This plate joins a corner of a welded machine base to the two things it can stand on: a levelling foot and a swivel caster.

- Datum: the leg's axis, at the underside of the frame.
- Above it are the leg, a 40 mm square tube with 1.5 mm walls, and two rails 40 mm wide that run from the leg along +x and +y. All three undersides are level, and the plate is welded to the rails.
- The foot has an M12 stud on the leg's axis.
- The caster has an M12 stem at x = y = 58 mm, inside the corner. Its wheel trails the stem by 21 mm, to any side. A nut above the plate must be reachable.
- Loads: 510 N on a caster while the machine is rolled; 1.25 kN on a foot when an uneven floor leaves the machine on two.
- Nothing may stand out past the leg's outer faces.
- Number needed: 120 a year.

The caster hangs beside the rails, so the plate works as a short cantilever. Taking one rail alone, with the wheel trailing away from it, 510 N acts 38 + 21 = 59 mm from its edge on a strip 65 mm wide. At 6 mm thickness that gives 30,100 / 390 = 77 MPa, well within S235. The thickness also gives an M12 thread more than three turns, and nuts lock both stems.

The blank is laser-cut, 100 x 100 mm. Its outer edges lie 15 mm from the leg's axis, short of the leg's two outer walls. The foot's 1.25 kN therefore goes to the inner walls, 18.5 mm away. Taken by one alone, on a width of 35 mm, it gives 23,100 / 210 = 110 MPa. The inner edges reach 85 mm, 27 mm past the caster's stem. The free inner corner is rounded to 10 mm. Both threads are tapped after welding, so that heat and spatter don't spoil them.

The part in build123d (millimetres):

```python
"""Foot plate. Welded under a corner; origin under the leg."""

from build123d import *

FOOT_PLATE_T, CASTER_AT = 6, 58
PX = (1, 0, 0)
UP = (0, 0, 1)
HANGING = (Align.CENTER, Align.CENTER, Align.MAX)


def facing(point, z, x=None):
    """A place at point whose z axis points along z."""
    x = x or (PX if abs(Vector(z).normalized().X) < 1e-6 else Vector(UP).cross(Vector(z)))
    return Plane(origin=point, x_dir=x, z_dir=z).location


def outline(corners):
    """A sketch through corners (x, y), or (x, y, radius) where they are rounded."""
    with BuildSketch() as sketch:
        Polygon(*[c[:2] for c in corners], align=None)
        for x, y, r in (c for c in corners if len(c) == 3):
            fillet(sketch.vertices().sort_by_distance((x, y, 0))[0], r)
    return sketch.sketch


def slab(sketch, plane, start, end, mode=Mode.ADD):
    """Extrudes a sketch, laid on plane, from start to end along the plane's normal."""
    extrude(plane.offset(start) * sketch, amount=end - start, dir=plane.z_dir, mode=mode)


def holes(points, out, d, depth):
    """Holes into the face that looks along out."""
    with Locations(*[facing(p, out) for p in points]):
        Cylinder(d / 2, depth, align=HANGING, mode=Mode.SUBTRACT)


with BuildPart() as plate:
    slab(outline([(-15, -15, 3), (85, -15, 3), (85, 85, 10), (-15, 85, 3)]), Plane.XY, -FOOT_PLATE_T, 0)
    holes([(0, 0, 0), (CASTER_AT, CASTER_AT, 0)], UP, 12, FOOT_PLATE_T)

result = plate.part
```
